A UAV's motor stands partly above its rear deck panel and needs a cover that feeds it air. Datum: the panel's top face, y aft along it from the cover's front edge, z square to it.
- The panel has a cut-out 116 mm wide, from y = 4 to its rear edge at y = 70. The cover may rest only beside and ahead of it.
- The motor is 58 mm across, and its outer shell spins. Its top stands 15.8 mm above the panel at y = 26 and 18.4 mm at y = 63, and it must not touch.
- A motor bracket with openings begins at y = 70; air must be free to leave there. The panel slides 6 mm aft before it lifts off, and takes the cover with it.
- Screw knobs limit the width to 160 mm.
- Airspeed up to 200 km/h, a dynamic pressure of 1.9 kPa; warm air from the motor.
- 25 a year.

Air has to pass straight through, so the cover is a low arch, open in front and behind. It is 126 mm wide, 64 mm long and 23.8 mm high. Its sides are 1.2 mm thick and its roof 3 mm, so the roof's underside lies 20.8 mm above the panel. That clears the motor by 5 mm at its front and 2.4 mm at y = 63.

The arch leaves a 5 mm foot along each side, turned inward, which lands on the panel beside the 116 mm cut-out and gives a face for glue. Full dynamic pressure on the whole front is 1.9 kPa x 126 x 23.8 mm, about 6 N. Under the roof it lifts with 1.9 kPa x 126 x 64 mm, about 15 N. With the bending of the sides, that pulls at the feet's edges with less than 0.4 N/mm2, so glue is enough.

The roof is free at its front lip and at its rear edge. A roof of 1.2 mm, like the sides, is too weak there: over its span of 124 mm, 1.9 kPa bows it by about 6 mm. It bows upward, but when it swings back in gusty air it can strike the spinning motor, only 2.4 mm below. At 3 mm the roof bows by about 1 mm, so it stays clear of the motor even if it swings as far down, and its edges need no bead. At 25 a year a mould would not pay, so it is printed in PA12.

CAD program (FreeCAD, mm):

```python
"""Cooling scoop. Bridges the motor; air enters under its front lip and leaves at the rear, through the openings of the motor's bracket."""

import FreeCAD as App
import Part
from FreeCAD import Vector

COWL_HALF = 63
COWL_LENGTH = 64
COWL_H = 23.8
SHELL = 1.2
ROOF = 3  # keeps the free edges from swinging down on to the motor


def panel(x0, x1, z0, z1):
    """A block over the whole length of the cowl."""
    return Part.makeBox(x1 - x0, COWL_LENGTH, z1 - z0, Vector(x0, 0, z0))


def long_edges(shape):
    """The edges that run along the cowl."""
    return [e for e in shape.Edges if e.BoundBox.YLength > COWL_LENGTH / 2]


arch = panel(-COWL_HALF, COWL_HALF, 0, COWL_H)
arch = arch.makeFillet(4, [e for e in long_edges(arch) if e.CenterOfMass.z > COWL_H / 2])

inside = panel(SHELL - COWL_HALF, COWL_HALF - SHELL, SHELL, COWL_H - ROOF)
inside = inside.makeFillet(4 - SHELL, long_edges(inside))

opening = panel(5 - COWL_HALF, COWL_HALF - 5, -1, 2)

scoop = arch.cut(inside).cut(opening).removeSplitter()

result = scoop
Part.show(result)
```
